This part joins a prosthetic hand to its turning wrist. Lengths count from the fixed housing's rim face, forward to the hand; angles from the back of the hand toward the little finger.
- Housing: rim 32 mm inside and 37 outside, floor 3.6 behind. The hand is drawn onto the rim by 180 N.
- Rotor: 20.9 mm, end face 2.6 behind, 8 mm bore, three M3 screws on radius 7.4 at 60, 180 and 300°.
- Stop pin: 3 mm, radius 13.2, at 300°, 2.5 proud of the floor. The hand turns 180°.
- Lock bolt at 120°: 3.04 thick, from 2.5 behind to 2.5 ahead, foot on radius 11, underside of its head on 29.1. It moves 3.1 inward against a 3 mm spring, 6.2 long at rest.
- Hand: dovetail slot from 4.7 to 8.1 ahead, widening from 22.6 to 26.3, open toward the palm and closed 9 from the axis toward the back, with room for a dovetail 21 long; two M2 bolts 8 to each side and 5.6 toward the back.
- Four leads of up to 1.5 mm pass through.
- 80 N hanging, 3.5 N m of twist. 100 a year.

Stop, lock, dovetail and cable way all meet in this short ring. Printed in PA12 with its axis upright, they come out in one piece; inserts give the five screws metal threads.

The ring rides on the housing's rim. Its hub is 31.6 mm across, 0.2 mm a side inside the rim, and stays 0.3 mm off the floor. A recess in the back centres the rotor's end. The stop groove is 3.4 mm wide and covers half a turn round the pin.

The bolt slides in a slot with 0.1 mm at each face. At 3.5 N m the rim pushes it with about 200 N at radius 17.25, and the slot's walls hold it on both sides of that place. The slot's floor lies at radius 7.9, so the bolt's foot lands on it after 3.1 mm. In front, the dovetail is 22 mm wide at its root and 26 mm at its face, with 0.15 mm a side. The 8 mm bore opens forward into a slot for the leads.

The part in CadQuery (millimetres):

```python
"""Wrist connector. The ring that turns with the hand, with the dovetail in front, and the stop groove and the bolt's guide behind.

X runs forward along the wrist's axis, from 0.4 ahead of the housing's rim face; Y points toward the little finger, Z toward the back of the hand.
"""

import math
import cadquery as cq

PLAY = 0.3  # between printed faces that move
FAR = 60  # reach of cutting bodies
INSERT_LENGTH = {2: 3, 3: 4}
FRONT_RING = [(-0.4, 25), (0.2, 26), (2, 25.8), (3, 24.6), (3, 23.2), (4, 22.4)]  # x and radius of the ring that turns with the hand
DOVETAIL, DOVETAIL_Z, DOVETAIL_BOLTS = [(4, 11), (7.7, 13)], (-12, 9), [(-8, 5.6), (8, 5.6)]  # a straight driver reaches the bolts over the knuckles
WRIST_RANGE = 180
RIM_BORE, RIM_FLOOR = 32, -4
LOCK_ANGLE = 120
LOCK_THICK = 3.04
LOCK_TRAVEL = 3.1
LOCK_X = (-2.9, -0.3, 2.1)
LOCK_RADII = (11, 18.58, 29.1)
LOCK_SPRING = (2.4, 3, 6.2)
ROTOR_D = 21
ROTOR_BORE = 8
ROTOR_X = (-19, -3)
ROTOR_BOLT_R = 7.4
STOP_R, STOP_ANGLE, STOP_PIN, STOP_PROUD = 13.2, LOCK_ANGLE + 180, (3, 8), 2.5
ROTOR_BOLT_ANGLES = (60, 180, 300)


def round_wrist(radius, angle):
    """Y and Z of a point round X; the angle counts from the back toward the little finger."""
    return radius * math.sin(math.radians(angle)), radius * math.cos(math.radians(angle))


ROTOR_BOLTS = [round_wrist(ROTOR_BOLT_R, angle) for angle in ROTOR_BOLT_ANGLES]

back, front, hub, guide = RIM_FLOOR + PLAY, FRONT_RING[-1][0], RIM_BORE / 2 - 0.2, LOCK_THICK / 2 + 0.1

ring = (
    cq.Workplane("XZ")
    .polyline([(ROTOR_X[1], ROTOR_BORE / 2), (ROTOR_X[1], ROTOR_D / 2 + 0.05), (back + 0.3, ROTOR_D / 2 + 0.05), (back, ROTOR_D / 2 + 0.35), (back, hub - 0.3),
               (back + 0.3, hub), (FRONT_RING[0][0], hub), *FRONT_RING, (front, ROTOR_BORE / 2)])
    .close()
    .revolve(360, (0, 0, 0), (1, 0, 0))
)

dovetail = (
    cq.Workplane("XY", origin=(0, 0, DOVETAIL_Z[0]))
    .polyline(DOVETAIL + [(x, -y) for x, y in reversed(DOVETAIL)])
    .close()
    .extrude(DOVETAIL_Z[1] - DOVETAIL_Z[0])
)

slot_bottom, slot_top = -ROTOR_BORE / 2 - 0.5, 6.5
cable_slot = (
    cq.Workplane("YZ", origin=(front - 1.5, 0, 0))
    .center(0, (slot_bottom + slot_top) / 2)
    .rect(ROTOR_BORE + 1, slot_top - slot_bottom)
    .extrude(10 - (front - 1.5))
    .edges("|X")
    .fillet(2.5)
)

# the stop pin's groove, an arc with round ends
groove_start, groove_end = (STOP_ANGLE + side * (WRIST_RANGE / 2 - 0.8) for side in (-1, 1))
outer, inner = (STOP_R + side * (STOP_PIN[0] + 0.4) / 2 for side in (1, -1))
groove = (
    cq.Workplane("YZ", origin=(RIM_FLOOR, 0, 0))
    .moveTo(*round_wrist(outer, groove_start))
    .threePointArc(round_wrist(outer, STOP_ANGLE), round_wrist(outer, groove_end))
    .tangentArcPoint(round_wrist(inner, groove_end), relative=False)
    .threePointArc(round_wrist(inner, STOP_ANGLE), round_wrist(inner, groove_start))
    .tangentArcPoint(round_wrist(outer, groove_start), relative=False)
    .close()
    .extrude(STOP_PROUD + 0.5)
)

# the bolt's guide, and the bore for its spring
guide_floor = LOCK_RADII[0] - LOCK_TRAVEL
lock = (
    cq.Workplane("XY", origin=(RIM_FLOOR, 0, guide_floor))
    .box(LOCK_X[2] + 0.15 - RIM_FLOOR, 2 * guide, FAR - guide_floor, centered=(False, True, False))
    .union(
        cq.Workplane("XY", origin=(0, 0, LOCK_RADII[0] - LOCK_SPRING[2]))
        .circle((LOCK_SPRING[1] + 0.2) / 2)
        .extrude(LOCK_SPRING[2])
    )
    .rotate((0, 0, 0), (1, 0, 0), -LOCK_ANGLE)
)

rotor_inserts = (
    cq.Workplane("YZ", origin=(ROTOR_X[1], 0, 0))
    .pushPoints(ROTOR_BOLTS)
    .circle((3 + 1) / 2)
    .extrude(INSERT_LENGTH[3] + 0.6)
)
dovetail_inserts = (
    cq.Workplane("YZ", origin=(DOVETAIL[1][0], 0, 0))
    .pushPoints(DOVETAIL_BOLTS)
    .circle((2 + 1) / 2)
    .extrude(-(INSERT_LENGTH[2] + 1.0))
)

result = (
    ring.union(dovetail)
    .cut(cable_slot)
    .cut(groove)
    .cut(lock)
    .cut(rotor_inserts)
    .cut(dovetail_inserts)
)
```
